A hydraulic leg stands on a ball stud. A part between them passes the leg's force from a tube to the stud.

Datum: the stud's collar face, on its axis.

- Stud: collar 48 mm in diameter, M27 × 2 end projecting 36 mm. The nut is 41 mm across flats and 23.8 mm high, tightened with a socket from the tube's side.
- A 5 mm dowel, 19 mm off the axis, projects 6 mm from the collar and sets which way the leg's ports face. On five legs the ports face the side on which the dowel lies, square to a side of the rods' square; the sixth is turned 65° from there, anticlockwise seen from the tube. One part must serve all six.
- Tube above: 75 mm outside, 63 mm bore, to be centred.
- Four M12 rods on a 74 mm square clamp the tube to this part, 15 kN each.
- Load: 39 kN push, 27 kN pull.
- Indoors; 60 a year.

The thread length settles the web. With 36 mm of stud and a 23.8 mm nut, 12 mm is left to clamp. Push shears this web round the collar at 39,000/(π × 48 × 12) = 22 MPa, which C45 carries easily.

The block is milled from flat bar, 100 × 100 × 40 mm, with 4 mm corner cuts. The square holds four 13 mm holes for the rods. Underneath, a recess 48.1 mm wide and 3 mm deep centres the collar. On top, a 62 mm well gives the socket room round the nut, and a 75.3 mm recess, 3 mm deep, centres the tube.

Two 5.1 mm dowel holes, 65° apart, let the same plate serve every leg. The recesses and the well share one axis, so they are machined from the two faces of a simple block.

The model, in build123d:

```python
"""Foot plate. Sits on the stud's collar, with the dowel in the hole for its leg; a socket wrench draws the nut in its well.

z = 0 is the plate's underside, 3 mm below the collar face; the tube is toward +z."""

from collections import namedtuple
from math import cos, radians, sin, tan
from build123d import *

LEG_CLOCKS = (0, 0, 0, 65, 0, 0)  # how a dowel clocks each barrel on its stud
COLLAR_D = 48
CLOCK_D, CLOCK_L, CLOCK_R, CLOCK_SUNK = 5, 14, 19, 8  # the dowel between stud and foot plate
EDGE = 1  # chamfers
BLOCK = 100
BLOCK_CUT = 4
RECESS, RECESS_D = 3, 75.3  # centres the sensor tube
TIE_PITCH = 74
FOOT_T = 40
FOOT_PILOT, FOOT_WEB, FOOT_HOLE, NUT_WELL = 3, 12, 28, 62  # the stud's collar sits in the foot plate, and its nut inside
Z = Vector(0, 0, 1)
UPWARD = (Align.CENTER, Align.CENTER, Align.MIN)
POINT = 140
POINTED = 25
Drilling = namedtuple("Drilling", "at along d depth thread pitch threaded", defaults=(0, 0, 0))


def drill(holes, angle=POINT):
    """Drills and taps the part that is being built."""
    for hole in holes:
        with Locations(Plane(hole.at, z_dir=hole.along)):
            Cylinder(hole.d / 2, hole.depth, align=UPWARD, mode=Mode.SUBTRACT)
            if hole.thread:
                Cylinder(hole.thread / 2, hole.threaded, align=UPWARD, mode=Mode.SUBTRACT)
            if hole.d <= POINTED:
                with Locations((0, 0, hole.depth)):
                    Cone(hole.d / 2, 0, hole.d / 2 / tan(radians(angle / 2)), align=UPWARD, mode=Mode.SUBTRACT)


def flat(points, plane=Plane.XY):
    """A sketch through the corners; a third number rounds that corner."""
    with BuildSketch(plane) as sketch:
        with BuildLine():
            Polyline(*[p[:2] for p in points], close=True)
        make_face()
        for p in points:
            if len(p) > 2:
                fillet(sketch.vertices().sort_by_distance((*p[:2], 0))[0], p[2])
    return sketch.sketch


def half_section(points):
    """The section of a turned piece about z, from (diameter, height) corners."""
    return flat([(d / 2, z) for d, z in points], Plane.XZ)


def both_sides(half):
    """An outline from its right half."""
    return [*half, *[(-p[0], *p[1:]) for p in reversed(half) if p[0]]]


def around(diameter, count, start=0):
    return [(diameter / 2 * cos(radians(start + 360 * k / count)), diameter / 2 * sin(radians(start + 360 * k / count))) for k in range(count)]


CLOCK_HOLE = CLOCK_D + 0.1
TIES = [(x, y) for x in (-TIE_PITCH / 2, TIE_PITCH / 2) for y in (-TIE_PITCH / 2, TIE_PITCH / 2)]
TIE_HOLE = 13


def block_outline():
    half, cut = BLOCK / 2, BLOCK_CUT
    return both_sides([(half - cut, -half), (half, cut - half), (half, half - cut), (half - cut, half)])


def tie_holes(top):
    return [Drilling((x, y, top), -Z, TIE_HOLE, top) for x, y in TIES]


FOOT_FLOOR, FOOT_PILOT_D = FOOT_PILOT + FOOT_WEB, COLLAR_D + 0.1
FOOT_BORE = [(FOOT_PILOT_D + EDGE, 0), (FOOT_PILOT_D, EDGE / 2), (FOOT_PILOT_D, FOOT_PILOT), (FOOT_HOLE, FOOT_PILOT), (FOOT_HOLE, FOOT_FLOOR),
             (NUT_WELL, FOOT_FLOOR), (NUT_WELL, FOOT_T - RECESS), (RECESS_D, FOOT_T - RECESS), (RECESS_D, FOOT_T)]
CLOCK_HOLES = [Drilling((*around(2 * CLOCK_R, 1, -clock)[0], FOOT_PILOT), Z, CLOCK_HOLE, CLOCK_L - CLOCK_SUNK + 1) for clock in sorted(set(LEG_CLOCKS))]

with BuildPart() as part:
    extrude(flat(block_outline()), FOOT_T, Z)
    revolve(half_section([(0, 0), *FOOT_BORE, (0, FOOT_T)]), Axis.Z, mode=Mode.SUBTRACT)
    drill(tie_holes(FOOT_T) + CLOCK_HOLES)

result = part.part
```
